This is the turning column of a palletizing robot; 600 a year, in dust. Heights are from the robot's mounting face, x forward from the swing axis, y left.

- Below, at 395: reducer ring, spigot 460, M12 on 496.
- Shoulder axis at x 300, height 815. On either side a reducer (spigot 328, flange 370 seated at y ±262, 24 M12 on 348) and outside it an oil cover (spigot 374, twelve M10 on 402, seated at y ±310). The arms swing between, from y -202 to 170.
- Swing motor: upright, 258 from the axis at 127°, seat at 490, spigot 130.
- Cable tube on the axis: spigot 136, seat at 476.
- Balancer pin: 50 mm, at x 325, height 1,080, y 247; pull 16.5 kN.
- Levelling rod pin: 35 mm, at x -156, height 1,003, y -320; 3.6 kN.
- Swing stop: a lug on two M16 at x ±100, height 432, y -347.
- Fork-lift pockets: two M24 at x -135 and 115, height 432, y 395.
- End dampers of the arms: four, each on one M10, met 1 to 3° past the ends of travel.

Each shoulder drive peaks at 13,380 N m.

Two reducers must share one axis while 13,380 N m passes through their seats, so deck and both cheeks are one piece. Ductile iron, sand cast on its side, gives the stiffness and lets cores form the hollows.

Each cheek is dished from inside to a wall of 28 mm, and keeps its full depth round the reducer. The cheeks' inner faces are 430 mm apart, which leaves room beside the arms. All shoulder seats are bored from outside in steps, 374 then 328 mm, so reducer and cover go in from the same side. The bores that take O-rings have a long 20° lead-in.

The deck is hollow below for the swing gears. Only 22 of 24 ring screws are used, as the pinion covers two places.

The balancer's lug rises from the left cheek, with its boss brought out toward the eye to shorten the pin's lever. Rounded openings in the cheeks pass the motor cables. A front trough has two 12 mm drains.

The cheeks' front rims are plain and rounded, and curve back above the shoulder axis, so a hook or sling would slip off. Nothing may be lifted by these rims.

The part in build123d (millimetres):

```python
"""Frame."""

import math
from collections import namedtuple
from functools import cache
from build123d import *

RANGES = {"axis 1": (-180, 180), "axis 2": (-42, 85), "axis 3": (-20, 120), "axis 4": (-300, 300)}
SHOULDER_X, SHOULDER_Z = 300, 815
REAR_PIVOT = (-456, 188)
BALANCER_PIVOT = (25, 265)  # from the shoulder
LOWER_ROD_Y = -360
BALANCER_Y = 275
EYE_STANDOFF = 40  # from the face that carries a pin to the middle of its eye
DRAFT, STOCK = 1.5, 3
DECK_Z, DECK_TOP, DECK_R, PAD_Z = 395, 470, 300, 490
CHEEK_IN, CHEEK_DISH, CHEEK_OUT, COVER_R = 215, 278, 310, 215
LIFT_LEFT, LIFT_RIGHT, LIFT_Z = 395, -347, 432  # lugs, left for the fork-lift pockets and right for the swing stop, and their height
LIFT_X, STOP_X = (-135, 115), (-100, 100)
MODULE, PINION_TEETH, WHEEL_TEETH = 3, 28, 144  # first stage of axis 1
MOTOR_1 = Vector(MODULE * (PINION_TEETH + WHEEL_TEETH) / 2, 0).rotate(Axis.Z, 127)
CABLE_WAYS, CABLE_WAY_EDGE = {1: [(250, 462, 36), (320, 462, 36)], -1: [(180, 545, 30), (225, 545, 30)]}, 6  # through the left and the right cheek
OVERRUN = 2
SMALL_DAMPER_H = 65
TOP_SEAT_RISE = 5  # the upper damper of axis 3 is met a degree sooner, well before the upper arm reaches the wrist's valves
LUG_BACK, LUG_RISE = 190, 12  # the balancer's lug on the frame: its inner face, and how far its boss rises toward the eye
GAUGE_D = 8
GAUGE_1 = (-57, 335)
GAUGE_2 = (76, 228)
GAUGE_3 = (-250, -40)
CRANK_BOSS_TOP = 18
Motor = namedtuple("Motor", "side length pilot circle bolt shaft reach shoulder key seal")
MAIN_MOTOR = Motor(174, 250, 130, 200, 12, 32, 70, 23, 10, (140, 3))
Reducer = namedtuple("Reducer", "output length spigot pilot flange seat circle bolt count cranks planet sun rows output_bolt groove")
MAIN_GEAR = Reducer(288, 96, 80, 328, 370, (92, 117), 348, 12, 24, 181, 130, 50, {240: (-19.5, -6.5, 6.5, 19.5), 190: (8, -8)}, 16, 85)
RING_CIRCLE = 496
RING_BOLTS = 24
RING_PILOT = 460
COVER_PILOT = 374
COVER_CIRCLE = 402
COVER_BOLTS = 12
TUBE_Z = 476
TUBE_CIRCLE = 158
TUBE_PILOT = 136
PITCH = {3: 0.5, 4: 0.7, 5: 0.8, 6: 1, 8: 1.25, 10: 1.5, 12: 1.75, 16: 2, 20: 2.5, 24: 3}


def up(z, x=0, y=0):
    """A place on a face that looks up; down, left and right do likewise."""
    return Pos(x, y, z)


def down(z, x=0, y=0):
    return Pos(x, y, z) * Rot(180, 0, 0)


def left(y, x=0, z=0):
    return Pos(x, y, z) * Rot(-90, 0, 0)


def right(y, x=0, z=0):
    return Pos(x, y, z) * Rot(90, 0, 0)


def outward(r, angle=0):
    return Rot(0, 0, angle) * Pos(r, 0, 0) * Rot(0, 90, 0)


def both(y, x=0, z=0):
    return [left(y, x, z), right(-y, x, z)]


def ring(circle, count, start=0):
    return [Rot(0, 0, start + 360 * k / count) * Pos(circle / 2, 0, 0) for k in range(count)]


def grid(xs, ys):
    return [Pos(x, y, 0) for x in xs for y in ys]


def on(*levels):
    """Every place of each level, set on every place of the level before."""
    places = [Location()]
    for level in levels:
        places = [a * b for a in places for b in (level if isinstance(level, list) else [level])]
    return places


def corners(x0, x1, y0, y1, r):
    return [(x0 + r, y0 + r, r), (x1 - r, y0 + r, r), (x1 - r, y1 - r, r), (x0 + r, y1 - r, r)]


def outline(discs):
    """The face inside a belt that runs anticlockwise round circles (x, y, r); a negative r makes a hollow."""
    if len(discs) == 1:
        x, y, r = discs[0]
        return Face(Wire.make_circle(r, Plane((x, y, 0))))
    spans = []
    for (x0, y0, r0), (x1, y1, r1) in zip(discs, discs[1:] + discs[:1]):
        turn = math.atan2(y1 - y0, x1 - x0) - math.acos((r0 - r1) / math.hypot(x1 - x0, y1 - y0))
        out = Vector(math.cos(turn), math.sin(turn))
        spans.append((Vector(x0, y0) + out * r0, Vector(x1, y1) + out * r1))
    edges = []
    for (a, b), (c, _) in zip(spans, spans[1:] + spans[:1]):
        edges += [Edge.make_line(a, b), Edge.make_tangent_arc(b, b - a, c)]
    return Face(Wire(edges))


def boss(discs, z0, z1, edge=0, lean=DRAFT):
    """An outline in plan, drawn with draft from z0 to z1, where its edge is rounded."""
    way = Vector(0, 0, z1 - z0).normalized()
    with BuildPart() as part:
        extrude(Pos(0, 0, z0) * outline(discs), abs(z1 - z0), dir=way)
        if lean:
            draft(part.faces().sort_by(Axis.Z)[1:-1], Plane((0, 0, z0), z_dir=way), lean)
        if edge:
            fillet(part.faces().sort_by(Axis((0, 0, 0), way))[-1].edges(), edge)
    return part.part


def slab(discs, y0, y1, edge=0, lean=DRAFT):
    """An outline seen from the side (x, z, r), drawn with draft from y0 to y1."""
    return Plane.XZ * boss(discs, -y0, -y1, edge, lean)


def blend(part, shapes, radius):
    """Adds to a casting, with a fillet where the two meet."""
    whole = (part.part + shapes).solid()
    add(whole.fillet(radius, new_edges(part.part, *(shapes if isinstance(shapes, list) else [shapes]), combined=whole)), mode=Mode.REPLACE)


Facing = namedtuple("Facing", "places d inner", defaults=[0])
Pad = namedtuple("Pad", "places length width")
Seat = namedtuple("Seat", "places d depth rough start sealed", defaults=[0, False])
Drilled = namedtuple("Drilled", "places d depth kind", defaults=["drill"])  # drill, start (before milling), ream, mill ream, flat, or sink (flat, on the gantry)
Tapped = namedtuple("Tapped", "places d depth pitch", defaults=[None])
Undercut = namedtuple("Undercut", "places d depth width")  # a groove in a seat; depth: of its lower side
LEAD_IN, SEAL_LEAD, SEAL_SLOPE = 0.8, 3.5, math.tan(math.radians(20))  # the long one for O-rings, ISO 3601-2


def pilot_drill(hole):
    """Diameter and depth of the hole that is drilled before tapping or reaming."""
    if isinstance(hole, Drilled):
        return round(hole.d) - (0.5 if hole.d > 13 else 0.2), hole.depth + (0.6 if hole.kind == "mill ream" else 0.04)
    pitch = hole.pitch or PITCH[hole.d]
    return {8: 6.8, 12: 10.2}.get(hole.d, hole.d - pitch), hole.depth + 2 * pitch


def spun(points):
    return Solid.revolve(Face(Wire.make_polygon([(r, 0, z) for r, z in points])), 360, Axis.Z)


def rod(d, z0, z1, bore=0):
    return spun([(bore / 2, z0), (d / 2, z0), (d / 2, z1), (bore / 2, z1)])


def cutter(cut):
    if isinstance(cut, Pad):
        return Solid.make_box(cut.length, cut.width, STOCK + 1, Plane((-cut.length / 2, -cut.width / 2, 0)))
    r = cut.d / 2
    if isinstance(cut, Facing):
        return rod(cut.d, 0, STOCK + 1)
    if isinstance(cut, Undercut):
        return rod(cut.d, -cut.depth, cut.width - cut.depth)
    if isinstance(cut, Seat):
        mouth, (lead, slope) = -cut.start, (SEAL_LEAD, SEAL_SLOPE) if cut.sealed else (LEAD_IN, 1)
        return spun([(0, mouth + 0.2), (r + (lead + 0.2) * slope, mouth + 0.2), (r, mouth - lead), (r, -cut.depth), (0, -cut.depth)])
    if isinstance(cut, Tapped) or "ream" in cut.kind:
        d, depth = pilot_drill(cut)
        return spun([(0, 1), (r, 1), (r, -cut.depth), (d / 2, -cut.depth), (d / 2, -depth), (0, -depth - 0.3 * d)])
    return spun([(0, 1), (r, 1), (r, -cut.depth), (0, -cut.depth - (cut.kind not in ("flat", "sink")) * 0.6 * r)])


def machine(cuts):
    """Takes the listed features from the part that is being built."""
    if cuts:
        add([place * cutter(cut) for cut in cuts for place in on(cut.places)], mode=Mode.SUBTRACT, clean=False)


def damper_seat(angle, face):
    """The frame's seat for a small damper that this face of the lower arm or crank meets at that angle."""
    return Pos(SHOULDER_X, 0, SHOULDER_Z) * Rot(0, angle, 0) * face * down(SMALL_DAMPER_H)


REAR_DAMPER = damper_seat(RANGES["axis 2"][0] - OVERRUN, Pos(-60, 136, 205) * Rot(0, -90, 0))
TOP_DAMPER = damper_seat(RANGES["axis 3"][1] + OVERRUN, up(CRANK_BOSS_TOP, -268, -186)) * up(TOP_SEAT_RISE)
DECK_DAMPER = up(536, 90, -140)


def deck_hollows():
    """Rooms of the centre gear, the cable tube and the pinion."""
    return [boss([(0, 0, 226)], DECK_Z - 10, DECK_TOP - 20, 6), boss([(0, 0, 65)], DECK_Z, PAD_Z + 10, lean=0),
            boss([(MOTOR_1.X, MOTOR_1.Y, 61)], PAD_Z + 10, DECK_Z + 14, 6)]


def cheek_hollow(s):
    """The dish and the reducer's seat inside the left (s = 1) or the right cheek."""
    floor = [(62, 480, 16), (160, 452, 16), (365, 467, 32)]
    dish = {1: [(305, 782, 222), (514, SHOULDER_Z, 12), (SHOULDER_X, SHOULDER_Z, -198), (84, 745, 14), (62, 650, 14)],
            -1: [(SHOULDER_X, SHOULDER_Z, 228), (-80, 1003, 26), (-280, 660, -328)]}[s]
    lug = [slab([(SHOULDER_X + REAR_PIVOT[0], SHOULDER_Z + REAR_PIVOT[1], 30), (-80, 1003, 24)], -205, FRAME_PIN.position.Y + PIN_BACKS[0], 8)] * (s < 0)
    return [slab(floor + dish, s * 205, s * CHEEK_DISH, 8) - slab([(SHOULDER_X, SHOULDER_Z, 197)], s * 280, s * 200), slab([(SHOULDER_X, SHOULDER_Z, 169)], s * 200, s * 237), *lug]


def cable_way(s):
    """The opening through a cheek, with a rounded mouth on either side."""
    inner, outer, rim = CHEEK_DISH - 0.3, CHEEK_OUT - 3.7, [(x, z, r + CABLE_WAY_EDGE + 3) for x, z, r in CABLE_WAYS[s]]
    with BuildPart() as part:
        add(slab(CABLE_WAYS[s], s * (outer + 2), s * 205))
        blend(part, [slab(rim, s * (outer + 10), s * outer), slab(rim, s * 200, s * inner)], CABLE_WAY_EDGE)
    return part.part


@cache
def frame_casting():
    lug_x, lug_z = SHOULDER_X + REAR_PIVOT[0], SHOULDER_Z + REAR_PIVOT[1]
    eye_x, eye_z = SHOULDER_X + BALANCER_PIVOT[0], SHOULDER_Z + BALANCER_PIVOT[1]
    left_cheek = [(45, 432, 25), (365, 467, 60), (305, 782, 250), (-5, 735, -45), (45, 655, 25)]
    right_cheek = [(45, 432, 25), (365, 467, 60), (SHOULDER_X, SHOULDER_Z, 255), (lug_x, lug_z, 56), (-280, 660, -300)]
    with BuildPart() as part:
        add(boss([(0, 0, DECK_R), (385, -235, 50), (385, 235, 50)], DECK_Z + 5, DECK_TOP, 16, 3))
        add(boss([(0, 0, 272)], DECK_Z + 10, DECK_Z - STOCK))
        add(boss(corners(MOTOR_1.X - 98, MOTOR_1.X + 98, MOTOR_1.Y - 98, MOTOR_1.Y + 98, 28), DECK_Z + 6, PAD_Z + STOCK))
        add(boss([(0, 0, 92)], DECK_TOP - 10, DECK_TOP + 6 + STOCK))
        add(slab([(x, LIFT_Z, 30) for x in LIFT_X], 240, LIFT_LEFT, 6))
        add(slab([(x, LIFT_Z, 30) for x in STOP_X], -240, LIFT_RIGHT, 4))
        blend(part, slab(left_cheek, CHEEK_IN, CHEEK_OUT - 4, 18), 8)
        blend(part, slab(right_cheek, -CHEEK_IN, 4 - CHEEK_OUT, 18), 3)
        add([slab([(SHOULDER_X, SHOULDER_Z, COVER_R - 2)], s * (CHEEK_OUT - 30), s * (CHEEK_OUT + STOCK)) for s in (1, -1)])
        add(slab([(lug_x, lug_z, 33)], 20 - CHEEK_OUT, FRAME_PIN.position.Y - STOCK))
        add(slab([(eye_x - 70, 1008, 14), (eye_x + 70, 1000, 14), (eye_x + 20, eye_z + 20, 26), (eye_x - 20, eye_z + 20, 26)],
                 LUG_BACK, BALANCER_Y - EYE_STANDOFF - 3, 4, lean=0))  # the raw frame stands on this lug's flat top for its first cut
        add(slab([(eye_x, eye_z, 42)], 220, BALANCER_Y - EYE_STANDOFF + LUG_RISE + STOCK))
        add(slab([(412, 440, 18), (452, 535, 12)], -CHEEK_IN - 20, CHEEK_IN + 20, lean=0))  # front lip
        add(boss(corners(405, 495, -62, 62, 10), 530, 570, 4))  # seat of the axis 2 damper
        # hollows
        add(deck_hollows(), mode=Mode.SUBTRACT)
        add(slab(corners(277, 388, 424, DECK_TOP + 30, 10), -CHEEK_IN, CHEEK_IN, lean=0), mode=Mode.SUBTRACT)  # trough
        for s in (1, -1):
            add(cheek_hollow(s), mode=Mode.SUBTRACT)
            for r, y0, y1 in ((161, 270, 230), (185, 320, 265)):
                add(slab([(SHOULDER_X, SHOULDER_Z, r)], s * y0, s * y1), mode=Mode.SUBTRACT)
        add([cable_way(1), cable_way(-1)], mode=Mode.SUBTRACT)
        add([slab([(*a, 7), (*b, 7)], -282, -244, 3) for a, b in (((140, 912), (-75, 990)), ((116, 846), (-20, 860)))])  # ribs behind the rear lug
        # seats of the end dampers
        for seat, x0, x1, rise, s in ((REAR_DAMPER, -52, 32, 0, 1), (TOP_DAMPER, -32, 62, TOP_SEAT_RISE, -1)):
            side, root = corners(x0, x1, -52 - rise, 0, 5), seat.position.Y - s * CHEEK_IN
            add([seat * slab(side, root, s * 31, 4, lean=0), seat * slab(side, root, root - s * 60, 3)])
        plinth = DECK_TOP - DECK_DAMPER.position.Z
        add(DECK_DAMPER * (slab(corners(-62, 62, plinth - 12, 0, 6), 46, -144, lean=0) - slab(corners(-44, 44, plinth - 30, -24, 10), 50, -138)))
    return part.part


RING_HOLES = ring(RING_CIRCLE, RING_BOLTS, 127 + 180 / RING_BOLTS)[1:-1]  # none under the pinion
COVER_HOLES = ring(COVER_CIRCLE, COVER_BOLTS, 15)
TUBE_HOLES = ring(TUBE_CIRCLE, 4, 45)
MOTOR_1_PAD = up(PAD_Z, MOTOR_1.X, MOTOR_1.Y)
FRAME_PIN = right(LOWER_ROD_Y + EYE_STANDOFF, SHOULDER_X + REAR_PIVOT[0], SHOULDER_Z + REAR_PIVOT[1])
BALANCER_PIN = left(BALANCER_Y - EYE_STANDOFF, SHOULDER_X + BALANCER_PIVOT[0], SHOULDER_Z + BALANCER_PIVOT[1])
DECK_CLAMP = up(DECK_TOP, 150, 15)
CHEEK_CLAMPS = [up(424, 300, 180) * Rot(0, 0, 100), up(424, 350, 180) * Rot(0, 0, 105), left(CHEEK_OUT - 4, 130, 495)]  # for the motors' cables
TALL_CLAMP = up(DECK_TOP, 235, -180) * Rot(0, 0, 75)
DECK_PLUG = up(DECK_TOP - STOCK, -120, -150)
FRAME_DAMPER = up(570, 450)
PIN_BACKS = (54, 129, 57, 47, BALANCER_Y - EYE_STANDOFF - LUG_BACK)  # from each pin's place to the face that its screw bears on


def motor_holes(motor):
    return ring(motor.circle, 4, 45)


def case_holes(gear):
    return ring(gear.circle, gear.count, 180 / gear.count)


def pin_seat(place, face, d=35, depth=42):
    return [Facing(place, face), Drilled(place * up(STOCK), 25, 80, "start"), Seat(place, d, depth, 25)]


def gauge_hole(place, depth):
    return Drilled(place, GAUGE_D, depth, "ream")


CHEEKS = both(CHEEK_OUT, SHOULDER_X, SHOULDER_Z)
FRAME_CUTS = [
    Facing(down(DECK_Z), 550, 444), Seat(down(DECK_Z), RING_PILOT, 10, 450),
    Facing(MOTOR_1_PAD, 262, 116), Seat(MOTOR_1_PAD, MAIN_MOTOR.pilot, 8, 120),
    Facing(up(TUBE_Z), 190, 124), Seat(up(TUBE_Z), TUBE_PILOT, 28, 130, sealed=True), Facing(DECK_PLUG, 38),
    Facing(CHEEKS, 2 * COVER_R + 2, 362), Facing(on(CHEEKS, up(-48)), 344, 330),
    Seat(CHEEKS, COVER_PILOT, 48, 366, sealed=True), Seat(CHEEKS, MAIN_GEAR.pilot, 75, 319, 48, sealed=True),
    *pin_seat(FRAME_PIN, 70), *pin_seat(BALANCER_PIN * up(LUG_RISE), 86, 50, 50),
    gauge_hole(up(LIFT_Z + 30, *GAUGE_1), 62), gauge_hole(Pos(SHOULDER_X, 0, SHOULDER_Z) * left(BALANCER_Y - EYE_STANDOFF, *GAUGE_2), 47),
    gauge_hole(Pos(SHOULDER_X, 0, SHOULDER_Z) * right(4 - CHEEK_OUT, *GAUGE_3), 30),
    Drilled(on(up(424), grid([335], (-130, 130))), 12, 26),  # drains
    Drilled(both(CHEEK_OUT - 4, 120, 558) + both(CHEEK_OUT - 4, 380, 560), 20, 32),
    Tapped(on(up(DECK_Z), RING_HOLES, down(0)) + on(MOTOR_1_PAD, motor_holes(MAIN_MOTOR)), 12, 23),
    Tapped(on(CHEEKS, up(-48), case_holes(MAIN_GEAR)), 12, 18),
    Tapped(on(CHEEKS, COVER_HOLES), 10, 22), Tapped([FRAME_DAMPER, DECK_DAMPER, REAR_DAMPER, TOP_DAMPER], 10, 19),
    Tapped(on(up(TUBE_Z), TUBE_HOLES), 6, 12), Tapped([DECK_CLAMP, *CHEEK_CLAMPS, TALL_CLAMP], 8, 12),
    Tapped([left(LIFT_LEFT, x, LIFT_Z) for x in LIFT_X], 24, 40), Tapped([right(LIFT_RIGHT, x, LIFT_Z) for x in STOP_X], 16, 29),
    Tapped(DECK_PLUG, 20, 24, 1.5), Drilled(up(DECK_Z + 16) * outward(DECK_R, 180), 5, 3),  # dimple over the zero mark
]


def machined(casting, cuts, *cores):
    with BuildPart() as part:
        add(casting)
        for core in cores:
            add(core, mode=Mode.SUBTRACT)
        machine(cuts)
    return part.part


result = machined(frame_casting(), FRAME_CUTS)
```
